This is the moving rod of the truck's single-acting lift cylinder. It pushes the load frame up by 120 mm and comes down under the frame's weight.

Datum is the piston's top face:
- piston: a seat 24 mm in diameter and 5 mm deep in that face; an M12 screw comes up through the middle and reaches 13 mm above the face
- gland: a bronze guide of 40 mm bore, with a wiper lip above it
- load frame: a 25 mm cross pin, 192 mm above the datum, between two lugs 45 mm apart

The relief valve limits the push to 31.4 kN. Dust settles on the exposed rod, and the wiper must last. 60 a year.

The surface matters more than the strength here: 31.4 kN on a 40 mm rod is only 25 MPa. C45 is turned, hard chromed and ground to 39.92 mm for the bronze guide, so that dust and the wiper do not score it.

At the bottom, a spigot 23.94 mm in diameter and 4 mm long centres the rod in the piston's seat. The shoulder around it takes the push, so the spigot does not bottom. An M12 thread, 20 mm deep above the shoulder, takes the piston's screw.

At the top, a 25 mm cross hole is reamed at 192 mm. The pin bears on the lower half of this hole, at 31,400 / (25 × 40) = 31 MPa. The end above it has little to carry and stops 21 mm past the pin's axis, with a tapered edge. At 40 mm the solid rod fits between the lugs without flats.

The model, in CadQuery:

```python
"""Ram. Its origin lies on the piston."""

import cadquery as cq

CYLINDER_SHUT = 300
RAM_D = 40
CLEVIS_PIN = 25
PISTON_Z = 78
PISTON_L = 30
RAM_PIN = CYLINDER_SHUT - PISTON_Z - PISTON_L
RAM_PLAY = 0.08

r = (RAM_D - RAM_PLAY) / 2
ram = (
    cq.Workplane("XZ")
    .polyline([
        (6, -4), (11.5, -4), (11.97, -3.5), (11.97, 0), (r, 0), (r, RAM_PIN + 17),
        (r - 1.5, RAM_PIN + 21), (0, RAM_PIN + 21), (0, 25), (5.1, 25), (5.1, 20), (6, 20),
    ])
    .close()
    .revolve(360, (0, 0), (0, 1))
)
pin_hole = (
    cq.Workplane("YZ", origin=(0, 0, RAM_PIN))
    .circle(CLEVIS_PIN / 2)
    .extrude(RAM_D, both=True)
)

result = ram.cut(pin_hole)
```
